Two pivots run through the whole thickness of a folding multi-tool, and each needs an axle that also clamps the stack.

- Stack: 24.34 mm between the outer faces. The bores of tools and liners are 6.0 mm or slightly more; at one of the two pivots a washer with a 6.4 mm bore lies flush in each outer face.
- From the other face comes an M4 x 0.7 screw, 8 mm long, whose thread ends 0.8 mm short of its head. The axle must not touch the head or the unthreaded neck.
- During assembly the axle is pushed through sprung tools that sit up to 0.5 mm out of line.
- Blades turn on it, so it needs a smooth, close fit.
- The head takes a size 15 six-lobe key and stands out at most 2.5 mm.
- Sweat and oil; 120,000 a year.

Cold heading makes head, socket and shank in one stroke sequence, with little waste. In 304 stainless the barrel is then drilled, tapped, and ground to 5.95 mm, which leaves 0.05 mm in the bores.

Under its head it is 23.04 mm long, 1.3 mm short of the opposite face. The screw's thread ends 0.8 mm below that face, so 0.5 mm stays free and the screw always clamps the stack, not the barrel.

The thread is 9 mm deep in a hole drilled to 12, with 0.98 mm of wall outside it except at the tapered end. The end tapers by 0.7 mm a side, more than the 0.5 mm by which the tools are out of line, so it finds them and draws them in.

The head is 8 mm across and 2 mm high, bevelled toward the top, with a socket 1.4 mm deep.

CAD program (CadQuery, mm):

```python
"""Barrel."""

from math import cos, hypot, radians, sin
import cadquery as cq

HEAD_H, SCALE_T, LINER_T, LEAF_T = 2, 4, 1, 1.2  # LEAF_T: the two liners that have spring leaves
JAW_T = 6.2
ARM_T = 3.4
BLADE_T = 2.4
WASHER_T = 0.4
SIDE = 0.03
PLAY = 0.05
INNER = JAW_T + ARM_T + 3 * SIDE  # the room for pliers and tail tools
BLADE_GAP = BLADE_T + 2 * WASHER_T + PLAY
Z_FAR = HEAD_H + SCALE_T
Z_INNER = Z_FAR + LEAF_T
Z_LOCK = Z_INNER + INNER
Z_GAP = Z_LOCK + LEAF_T
Z_NEAR = Z_GAP + BLADE_GAP
Z_SCALE = Z_NEAR + LINER_T
Z_TOP = Z_SCALE + SCALE_T
BORE = 6
THREAD = 4
PITCH = 0.7
HEAD_D, HEAD_TOP_D, HEAD_RIM = 8, 5.4, 0.8
LOBE_OUT, LOBE_IN, LOBE_DEPTH = 3.35, 2.4, 1.4  # ISO 10664 size 15
LEAD_IN = 0.7  # on the barrel, to draw the sprung tools in line
TAP_DEPTH = 9
DRILL_DEPTH = 12
THREAD_END = 0.8  # under the screw's head; the barrel stops short of it
BARREL_L = Z_TOP - HEAD_H - THREAD_END - 0.5


def polar(r, angle):
    return r * cos(radians(angle)), r * sin(radians(angle))


def six_lobes():
    corners = [p for k in range(6) for p in (polar(LOBE_OUT / 2 + 0.38, 60 * k + 30), polar(LOBE_IN / 2 - 0.1, 60 * k + 60))]
    return (
        cq.Workplane("XY", origin=(0, 0, HEAD_H))
        .polyline(corners)
        .close()
        .extrude(-LOBE_DEPTH)
        .edges("|Z")
        .filter(lambda e: hypot(e.Center().x, e.Center().y) < LOBE_IN / 2)
        .fillet(0.5)
        .edges("|Z")
        .filter(lambda e: hypot(e.Center().x, e.Center().y) > LOBE_OUT / 2)
        .fillet(0.3)
    )


def headed_profile(d, length, tip):
    return [(0, HEAD_H), (HEAD_TOP_D / 2, HEAD_H), (HEAD_D / 2, HEAD_RIM), (HEAD_D / 2, 0), (d / 2, 0), (d / 2, tip - length), (d / 2 - tip, -length), (0, -length)]


def six_lobe_fastener(d, length, tip):
    return (
        cq.Workplane("XZ")
        .polyline(headed_profile(d, length, tip))
        .close()
        .revolve(360, (0, 0, 0), (0, 1, 0))
        .cut(six_lobes())
    )


end = cq.Workplane("XY", origin=(0, 0, -BARREL_L))
barrel = (
    six_lobe_fastener(BORE - PLAY, BARREL_L, LEAD_IN)
    .cut(end.circle(THREAD / 2).extrude(TAP_DEPTH))
    .cut(end.circle((THREAD - PITCH) / 2).extrude(DRILL_DEPTH))
)

result = barrel
```
